In a toggle clamp that holds a furnace door, one pin joins an air cylinder to two links and slides in two slotted side plates. Distances are from the pin's middle, along its axis.
- The cylinder's rod eye is 50 wide, bore 16; the pin must stay fixed in it.
- A link on each side, 10 thick, bore 16, lies between 25 and 35.5 and swings on the pin.
- The side plates fill 35.5 to 45.5. Their slots are 14 wide and guide 100 mm of travel. At one end each slot opens to 17, where the pin goes in.
- With the door under pressure the links press the pin against the slots' sides with 12.3 kN in all.
- Greased, near room temperature, one stroke each way per cycle. 96 a year.

One pin has three jobs, so its diameter changes along its 91 mm. The middle 25 mm is 16.03, a press fit in the eye. Outside that it is 15.95, free to turn in the links. From 35 mm outward two flats, 13.8 apart, slide in the 14 mm slots and spread the load: 6150 N on about 8 × 10 mm is 77 MPa, where a round pin would touch along a line.

Each link pushes about 10 mm inboard of its slot. That bends the pin with 63 N·m, or 158 MPa in the 15.95 section. Hardened 42CrMo4 carries this easily, and the hard, ground surface resists wear. It is turned, and the flats are milled before hardening.

The full diameter passes the slot's 17 mm opening. On its way in, the thicker middle also has to be pressed through one link, so that bore is greased first.

The part in build123d (millimetres):

```python
"""Knee pin."""

from build123d import *

KNEE_D = 16
HOOK_W = 50
LINK_T = 10
CHEEK_T = 10
SIDE_PLAY = 0.25
CHEEK_IN = HOOK_W / 2 + LINK_T + 2 * SIDE_PLAY
CHEEK_OUT = CHEEK_IN + CHEEK_T
KNEE_FLATS = 13.8
TIGHT, RUNNING = 0.03, 0.05  # a pin in a reamed hole is so much over where it is pressed, and under where it turns
CUT = Mode.SUBTRACT


def block(xs, ys, zs, mode=Mode.ADD):
    """A box between two values on each axis; one number is a width about zero."""
    spans = [(-s / 2, s / 2) if isinstance(s, (int, float)) else s for s in (xs, ys, zs)]
    with Locations(tuple(sum(s) / 2 for s in spans)):
        Box(*(abs(s[1] - s[0]) for s in spans), mode=mode)


def turned(profile, axis=Axis.Z, mode=Mode.ADD):
    """Revolves points (radius, place along the axis)."""
    with BuildSketch(Plane.XZ if axis == Axis.Z else Plane.XY) as section:
        Polygon(*profile, align=None)
    revolve(section.sketch, axis, mode=mode)


def stepped(start, *steps, bore=0):
    """A shaft along z from start; each step is (diameter, z at its end)."""
    ends = [start, *(end for _, end in steps)]
    turned([(bore / 2, start), *((d / 2, z) for k, (d, _) in enumerate(steps) for z in ends[k:k + 2]), (bore / 2, ends[-1])])


def flats(across, zs):
    """Two flats on a shaft along z; they look along x."""
    for s in (-1, 1):
        block((s * across / 2, s * across), 2 * across, zs, CUT)


def link_pin(half):
    """Pressed in at its middle; the links turn on its ends."""
    with BuildPart() as pin:
        stepped(-half, (KNEE_D - RUNNING, -HOOK_W / 4), (KNEE_D + TIGHT, HOOK_W / 4), (KNEE_D - RUNNING, half))
        chamfer(pin.edges().group_by(Axis.Z)[0] + pin.edges().group_by(Axis.Z)[-1], 1)
    return pin.part


with BuildPart() as pin:
    add(link_pin(CHEEK_OUT))
    for s in (-1, 1):
        flats(KNEE_FLATS, (s * (CHEEK_IN - 2 * SIDE_PLAY), s * CHEEK_OUT))

result = pin.part
```
